One bracket should carry the cameras and the antenna inside a robot's turning head. Datum is the neck's axis and the clamping face, where four M5 screws on a 56 mm circle come through, with cables in a 24 mm hole between them. A flat saddle, 80 mm wide, supports the bracket from below, from 38 mm behind the axis forward.

Two cameras, 76 mm wide and 0.65 kg each, stand 30 mm above the clamping face, 88 mm to each side. Their M4 threads are 107 and 37 mm ahead of the axis. A satellite antenna, 0.13 kg, sits at the same height behind, with two M4 threads 40 mm apart, 85 mm behind the axis. All these threads face down. A hand on the face can load each camera with 50 N. Room is 300 mm across and 120 mm behind the axis. 100 a year.

Three devices sit 30 mm above the clamp, so the bracket needs steps, not blocks. One sheet with bends gives them all, and the cameras keep their places to each other. I cut it by laser from 2.5 mm 5052 aluminium, which bends at a 2.5 mm inner radius without cracking.

The middle is a channel 110 mm long that lies on the saddle. Its sides rise to two wings, 252 mm over all, that carry the cameras. A 50 N load at 44 mm from a bend gives 2,200 N mm on a modulus of 115 mm³, so 19 MPa.

A tail, 72 mm wide, runs back from the channel's floor past the neck, steps up and ends 113 mm behind the axis, under the antenna. It holds the 24 mm cable hole and two of the four clamp screws.

All device screws go in from below through 4.5 mm holes, so the cameras are fitted on the bench.

The part in CadQuery (millimetres):

```python
"""Camera carrier. The neck's axis stands at x = 0, y = 127, the clamping face is z = 1306, and the cameras look along -y."""

import cadquery as cq

NECK_Y = 127
EYE_X = 88
EYE_Z = 1375
EYE_SIZE = (76, 78)
CLEAR = {3: 3.4, 4: 4.5, 5: 5.5, 6: 6.6, 8: 9}          # clearance holes


def pairs(*spots):
    """The spots and their mirror images across the middle plane."""
    return [(side * x, *rest) for x, *rest in spots for side in (1, -1)]


NECK_HOLE_D = 24
HEAD_SCREW_CIRCLE = 56
CARRIER_Z = 1306
CARRIER_T = 2.5
CARRIER_HALF = 44
CARRIER_TOP = EYE_Z - EYE_SIZE[1] / 2
CARRIER_END = 126
CAMERA_SCREWS_Y, ANTENNA_Y, ANTENNA_PITCH = (20, 90), 212, 40
CARRIER_Y, CARRIER_TAIL = (0, 110), (36, 170, 240)              # the tail's half width, where it rises, where it ends


def mirrored(corners):
    """The whole outline from its left half."""
    return [*corners, *[(-x, z) for x, z in reversed(corners)]]


def bent(sheet, along, across):
    """The sheet with its square bends rounded, to an inner radius of its thickness."""
    ends = f"<{across} or >{across}"
    return (
        sheet
        .edges(f"|{along} exc (<Z or >Z or {ends})").fillet(CARRIER_T)
        .edges(f"(|{along} and (<Z or >Z)) exc ({ends})").fillet(2 * CARRIER_T)
    )


CAMERA_SCREWS, ANTENNA_SCREWS = pairs(*[(EYE_X, y) for y in CAMERA_SCREWS_Y]), pairs((ANTENNA_PITCH / 2, ANTENNA_Y))

floor, shelf = CARRIER_Z + CARRIER_T, CARRIER_TOP - CARRIER_T
depth = CARRIER_TOP - CARRIER_Z

# the channel with its two camera wings
inner, outer = CARRIER_HALF - CARRIER_T / 2, CARRIER_HALF + CARRIER_T / 2
upper = mirrored([(-CARRIER_END, CARRIER_TOP), (-inner, CARRIER_TOP), (-inner, floor)])
lower = mirrored([(-CARRIER_END, shelf), (-outer, shelf), (-outer, CARRIER_Z)])
channel = bent(
    cq.Workplane("XZ", origin=(0, CARRIER_Y[0], 0))
    .polyline(upper + lower[::-1]).close()
    .extrude(CARRIER_Y[0] - CARRIER_Y[1]),
    "Y", "X",
)

# the tail, which rises behind the neck
half_width, rise, end = CARRIER_TAIL
front, back = rise - CARRIER_T / 2, rise + CARRIER_T / 2
tail = bent(
    cq.Workplane("YZ")
    .polyline([
        (CARRIER_Y[1], floor), (front, floor), (front, CARRIER_TOP), (end, CARRIER_TOP),
        (end, shelf), (back, shelf), (back, CARRIER_Z), (CARRIER_Y[1], CARRIER_Z),
    ]).close()
    .extrude(half_width, both=True),
    "X", "Y",
)

neck_holes = (
    cq.Workplane("XY", origin=(0, NECK_Y, CARRIER_Z))
    .circle(NECK_HOLE_D / 2)
    .polarArray(HEAD_SCREW_CIRCLE / 2, 45, 360, 4)
    .circle(CLEAR[5] / 2)
    .extrude(depth)
)
screw_holes = (
    cq.Workplane("XY", origin=(0, 0, CARRIER_Z))
    .pushPoints(CAMERA_SCREWS + ANTENNA_SCREWS)
    .circle(CLEAR[4] / 2)
    .extrude(depth)
)

result = channel.union(tail, clean=True).cut(neck_holes).cut(screw_holes)
```
